The bonnet closes the underside of a gas regulator's body and is the cylinder in which its piston slides. Heights are measured down from the body's flat shoulder, 38 mm across.

- Body: a male M24 × 1 spigot, threaded from 2 to 8 mm down, where it ends. The bonnet tightens up to the shoulder with a spanner.
- Piston: head 21.9 mm across and 6 mm high. At rest its underside stands 24.5 mm down, on the bonnet; it rises 0.7 mm.
- Piston seal: O-ring of 1.78 mm cord on an 18.8 mm root, 1.8 to 4.2 mm above the underside. It wants about 10% squeeze, for low drag, and must go in unharmed.
- A spring above the head reaches up into the spigot. This room must breathe to the outside air.
- Regulated gas under the head: 3.5 bar, 8 bar in a fault.
- Workshop air and knocks; 50,000 a year.

Ten per cent squeeze on a 1.78 mm cord leaves 1.6 mm of room, so the bore is 18.8 + 3.2 = 22 mm. It runs parallel for 8 mm, which covers the ring's whole path. Above it a taper opens to the thread's 23 mm crests. The free ring measures 22.4 mm, so it passes the thread without touching and is then squeezed gently.

The bonnet is a hot forged cup in brass CW617N, with the 27 mm hexagon forged on. Forging saves boring a deep cup out of solid bar. Bore and thread are cut in one chucking, so that the piston lines up with the body.

At 8 bar the 2.5 mm floor bends with 0.75 × 0.8 × 11²/2.5² = 12 MPa, and the gas pulls on the thread with 304 N; both are low for brass. A 1.5 mm hole, 12.5 mm below the shoulder, lies between the piston's head and the spigot, and airs the spring room.

CAD program (CadQuery, mm):

```python
"""Bonnet: z runs up from its closed underside; the body's shoulder is at z = BONNET_H = 27."""

from math import cos, pi, tan
import cadquery as cq

M24, M24_CORE = 24, 23


def hexagon(af, z0, z1):
    """The corners of a hexagon, chamfered at 30 degrees on both sides."""
    corner, face = af / cos(pi / 6), af - 0.4
    lead = (corner - face) / 2 * tan(pi / 6)
    return [(face, z0), (corner, z0 + lead), (corner, z1 - lead), (face, z1)]


PORT_Z = 37.5
BODY_HALF = 10.5
BONNET_H, BONNET_D, BONNET_AF, BONNET_HEX = PORT_Z - BODY_HALF, 26.8, 27, 19.5
BONNET_FLOOR, BONNET_BORE = 2.5, 22
VENT_D, VENT_Z = 1.5, 14.5  # airs the spring room
BONNET_OUTSIDE = [
    (0, 0),
    (BONNET_D / 2 - 0.8, 0),
    (BONNET_D / 2, 0.8),
    (BONNET_D / 2, BONNET_HEX),
    *[(d / 2, z) for d, z in hexagon(BONNET_AF, BONNET_HEX, BONNET_H)[1:3]],
    (29.5 / 2, BONNET_H),
    (0, BONNET_H),
]
BONNET_INSIDE = [
    (0, BONNET_FLOOR),
    (BONNET_BORE / 2, BONNET_FLOOR),
    (BONNET_BORE / 2, 10.5),
    (M24_CORE / 2, 12),
    (M24_CORE / 2, BONNET_H - 0.7),
    (M24_CORE / 2 + 0.7, BONNET_H),
    (0, BONNET_H),
]
THREAD_END = 17.5

flats = cq.Workplane("XY").polygon(6, BONNET_AF / cos(pi / 6)).extrude(100, both=True)
inside = cq.Workplane("XZ").polyline(BONNET_INSIDE).close().revolve(360, (0, 0, 0), (0, 1, 0))
thread = cq.Workplane("XY", origin=(0, 0, THREAD_END)).circle(M24 / 2).extrude(BONNET_H - THREAD_END)
vent = cq.Workplane("XZ", origin=(0, 0, VENT_Z)).circle(VENT_D / 2).extrude(-BONNET_D)

bonnet = (
    cq.Workplane("XZ")
    .polyline(BONNET_OUTSIDE)
    .close()
    .revolve(360, (0, 0, 0), (0, 1, 0))
    .intersect(flats)
    .cut(inside)
    .cut(thread)
    .cut(vent)
)

result = bonnet
```
